All services enter a paint robot's pedestal through one removable plate. 300 are needed a year.

- Datum: centre of the pedestal's opening, x level, y up. The opening is 250 x 44 mm.
- The faced pad round it gives room for 300 x 78 mm. It has M6 threads at x = ±45 and ±135, y = ±30, and a 1 mm rubber gasket lies on it.
- Fittings to carry, each with 13 mm of male thread: power socket M36 x 1.5 (body 46 mm across), conduit gland M40 x 1.5 (hexagon 46), signal socket M20 x 1.5 (body 27), outlet valve M20 x 1.5 (hexagon 24), two hose unions M10 x 1 (hexagon 15).
- Every fitting must go in and out from outside, with no nut behind.
- The room behind is held at 10 mbar and must not leak. Outside there is solvent and overspray.

With no nuts allowed behind, the plate itself must hold the threads, and that sets its thickness. At 10 mm, a 1.5 mm pitch gets more than six turns, and the fittings' 13 mm threads still come through. Pressure hardly matters: 10 mbar on 250 x 44 mm is 11 N. Parallel threads do not seal by themselves, so every fitting goes in with thread sealant.

It is laser-cut from 5052-H32 aluminium, which resists the booth's damp, then drilled, tapped and painted. The outline is 290 x 76 mm with 8 mm corners, and eight 6.6 mm holes match the pad.

Paint and gasket would leave the plate without a sure earth, though it carries the power socket and there is solvent outside. So before it is painted, the threads are masked, and with them a 12 mm circle round the 6.6 mm hole at x = -135, y = 30, next to that socket. The screw there is zinc-plated and goes in dry, with an 11 mm toothed washer on the bare metal, and earths the plate to the pedestal, whose designer is asked to keep that thread free of paint. The gasket's rubber settles, so this screw is tightened again a day later. Then the resistance from plate to pedestal is measured, 0.1 ohm at most, and lacquer over head and washer keeps the damp out.

The M40 and M36 threads nearly fill the opening's 44 mm height, so those two fittings must stand on or close to its centre line. The two M20 ones join them there: power at x = -98, gland at 2, signal at 56, valve at 102. The two small unions share x = -52, 11 mm above and below the line. That leaves 14 to 19 mm between neighbouring bodies along the row, so each can be turned without striking the next.

The model, in FreeCAD:

```python
"""Connector plate."""

import FreeCAD as App
import Part
from FreeCAD import Vector

plug_outline = (290, 76, 8)  # length, width, corner radius
plug_screws = [(x, y) for x in (-135, -45, 45, 135) for y in (-30, 30)]
power_socket, conduit_gland, signal_socket, relief_valve = ((x, 0) for x in (-98, 2, 56, 102))
purge_union, pilot_union = ((-52, y) for y in (-11, 11))
gland_thread = 40
plug_thick = 10
CLEAR = {3: 3.4, 4: 4.5, 5: 5.5, 6: 6.6, 8: 9, 10: 11, 12: 13.5, 20: 22}


def holes(places, d, depth):
    """Cutters for round holes of diameter d, from the plane z = 0 up to depth."""
    return [Part.makeCylinder(d / 2, depth, Vector(x, y, 0)) for x, y in places]


def make_connector_plate():
    length, width, radius = plug_outline
    plate = Part.makeBox(length, width, plug_thick, Vector(-length / 2, -width / 2, 0))
    upright = [e for e in plate.Edges if e.BoundBox.ZLength > plug_thick / 2]
    plate = plate.makeFillet(radius, upright)

    cutters = holes(plug_screws, CLEAR[6], plug_thick)  # the one at (-135, 30) earths the plate: no paint within 12 across on the top face
    # tapped, pitch 1.5
    for d, places in ((36, [power_socket]), (gland_thread, [conduit_gland]), (20, [signal_socket, relief_valve])):
        cutters += holes(places, d, plug_thick)
    # tapped, pitch 1
    cutters += holes([purge_union, pilot_union], 10, plug_thick)
    return plate.cut(cutters)


result = make_connector_plate()
Part.show(result)
```
